This skirt closes the rear left corner of a rail cart. Distances run from the corner where the end and rear planes would meet; heights are from the floor with the cart on a crossing, where its wheels run on their flanges. On the track it sits 20 lower.

- It covers the end from 1,197 to the corner, and the rear from the corner to 1,722. The deck's underside, at 590, is welded to it. Keep 40 from the floor.
- A scanner mount, 105 wide and 100 high, needs a flat seat at 45 degrees to both planes, centred 47.5 from each, at height 392. It has two M8 screws, 70 apart vertically, and a cable between them.
- An M16 towing eye: rear face, 312 from the corner, height 415. The cart tows with about 3 kN.
- A fitter must reach a wheel unit through at least 400 × 230, centred at 352 and height 220. The cover, 480 × 300, has M6 screws at ±230 and ±140.
- One a year.

I make the whole corner from one plate, so that there is no seam where the scanner sits. It is 8 mm S235, laser-cut and folded twice by 45 degrees with an inside radius of 12. The slanting face between the folds is 134 mm wide; the bends leave about 118 mm flat, enough for the 105 mm mount.

The skirt is 530 high and ends 60 mm above the floor on a crossing, which leaves the 40 asked on the track, where the cart sits 20 lower. An edge at 50 mm would leave only 30 there, 10 short.

The hatch is 440 × 260 with corners of radius 40. Its M6 threads are cut in the plate itself, with eight turns, so the cover needs no nuts. The towing eye gets a plain 17.5 mm hole for a nut and a large washer behind.

Two 9 mm holes hold the scanner's mount, and a 16 mm hole between them passes its cable.

The model, in OpenSCAD:

```openscad
// Rear skirt left. The origin is the middle of the cart, on the floor at a crossing, with z up; the brief's corner is at x = -3092, y = 1617.

$fn = 96;
eps = 0.1;

LENGTH = 6200;
WIDTH = 3250;
DECK_Z = 600;
CLEARANCE = 60;  // clearance on a crossing; it is 20 less on the track
CORNER = 100;
LIP = 8;
DECK_T = 10;
SKIN_T = 8;
SKIN_R = 12;
UNDER_Z = DECK_Z - DECK_T;
DEPTH = UNDER_Z - CLEARANCE;
END_X = LENGTH / 2 - LIP;
SIDE_Y = WIDTH / 2 - LIP;
SKIRT_CORNER = CORNER - 5;
BOX_X = 1275;
NOTCH_X = 1465;
SPLICE_X = (BOX_X + NOTCH_X) / 2;
NOSE_EYE_X = 2780;
NOSE_EYE_Z = 415;
BAY_HATCH_X = 2740;
BAY_HATCH_Z = 220;
BAY_HATCH = [440, 260];
BAY_SCREWS = [for (u = [-1, 1], v = [-1, 1]) [u * 230, v * 140]];  // M6
SCANNER_Z = 392;
SCANNER_PITCH = 70;
HATCH_R = 40;
CAB_Y = 90;
FRAME_W = 660;
CLEAR_M8 = 9;
CLEAR_M16 = 17.5;
SKIRT_Y = CAB_Y + FRAME_W / 2;

// The cart's corner, carried past both ends of the skirt.
module corner_outline(run = 100) {
    polygon([
        [END_X, SKIRT_Y - run],
        [END_X, SIDE_Y - SKIRT_CORNER],
        [END_X - SKIRT_CORNER, SIDE_Y],
        [SPLICE_X - run, SIDE_Y],
        [SPLICE_X - run, SKIRT_Y - run]
    ]);
}

// Section of a plate whose outer face follows the corner.
module folded(thickness, radius) {
    intersection() {
        difference() {
            offset(r = radius + thickness) offset(delta = -radius - thickness) corner_outline();
            offset(r = radius) offset(delta = -radius - thickness) corner_outline();
        }
        translate([SPLICE_X, SKIRT_Y])
            square([END_X - SPLICE_X + 1, SIDE_Y - SKIRT_Y + 1]);
    }
}

// Cuts a sketch, drawn in x and z, through the side of the skirt.
module side_cut() {
    translate([0, SIDE_Y + eps, 0])
        rotate([90, 0, 0])
            linear_extrude(SKIN_T + 2 * eps) children();
}

// Cuts a sketch through the skirt's chamfer, at the scanner.
module corner_cut() {
    translate([END_X - SKIRT_CORNER / 2, SIDE_Y - SKIRT_CORNER / 2, SCANNER_Z])
        rotate([90, 0, 135])
            translate([0, 0, -SKIN_T - eps])
                linear_extrude(SKIN_T + 2 * eps) children();
}

// A skirt folded round one corner of the cart, with the holes for the scanner and the towing eye.
module skirt() {
    difference() {
        translate([0, 0, CLEARANCE])
            linear_extrude(DEPTH) folded(SKIN_T, SKIN_R);
        corner_cut() {
            circle(8);
            for (v = [-1, 1])
                translate([0, v * SCANNER_PITCH / 2]) circle(d = CLEAR_M8);
        }
        side_cut()
            translate([NOSE_EYE_X, NOSE_EYE_Z]) circle(d = CLEAR_M16);
    }
}

module rear_skirt_right() {
    difference() {
        skirt();
        side_cut()
            translate([BAY_HATCH_X, BAY_HATCH_Z]) {
                offset(r = HATCH_R)
                    square([BAY_HATCH[0] - 2 * HATCH_R, BAY_HATCH[1] - 2 * HATCH_R], center = true);
                for (p = BAY_SCREWS)
                    translate(p) circle(3);
            }
    }
}

mirror([1, 0, 0]) rear_skirt_right();
```
